- Joins a removable spray head to the end of a drone's carbon lance tube.
- Datum: the tube's square end, forward positive.
- Tube: 22 mm outside, 19 mm bore.
- The head has a flat flange, Ø21 mm, that must seat at +18 mm. A union nut, M24 × 1.5, pulls it back; the nut's rear edge is at −2 mm.
- An 8 mm hose with a crimped clip passes through. It must be drawn forward by hand to fit the clip. Liquid stays in the hose.
- Load: a 0.25 kg head, 130 mm ahead of its seat, at three times its weight, about 1 N m.
- Wet with cleaning chemicals.
- 60 a year.

The joint needs a strong thread on a thin tube, so I turn it from 6061 and anodise it. The anodised film is thin and scratches, so it can't be all that separates the aluminium from the carbon in the wet: the bond is epoxy with 0.1 mm glass beads, and the tube's cut end is sealed with epoxy before the shoulder meets it.

An 18.8 mm spigot enters the tube by 25 mm, with 0.1 mm of bond all round. A shoulder meets the tube's end at its own 22 mm diameter, then widens to the M24 × 1.5 thread. Ahead of the thread a 21.5 mm nose guides the nut on and gives the head its flat seat at +18 mm.

The bore is 15.5 mm throughout, so the 8 mm hose and its clip pass easily. That leaves 1.65 mm of wall in the spigot. At 1 N m it sees about 3 MPa, so room for the hose sets the bore, not strength.

The model, in CadQuery:

```python
"""Lance adapter. z runs forward along the lance; the tube's end, the brief's datum, is at z = 270."""

import cadquery as cq

GLUE = 0.2
TUBE_BORE = 19
SPIGOT_D = TUBE_BORE - GLUE
LANCE_Z = (22, 270)
ADAPTER_OUT = [(SPIGOT_D - 1, 245), (SPIGOT_D, 245.5), (SPIGOT_D, LANCE_Z[1]), (22, LANCE_Z[1]), (24, 271), (24, 284), (21.5, 285.25), (21.5, 288)]
ADAPTER_BORE = [(15.5, 245), (15.5, 288)]


def turned(outside, inside):
    """Revolves rows of (diameter, z) about z."""
    rows = [*outside, *reversed(inside)]
    return (
        cq.Workplane("XZ")
        .polyline([(d / 2, z) for d, z in rows])
        .close()
        .revolve(360, (0, 0, 0), (0, 1, 0))
    )


result = turned(ADAPTER_OUT, ADAPTER_BORE)
```
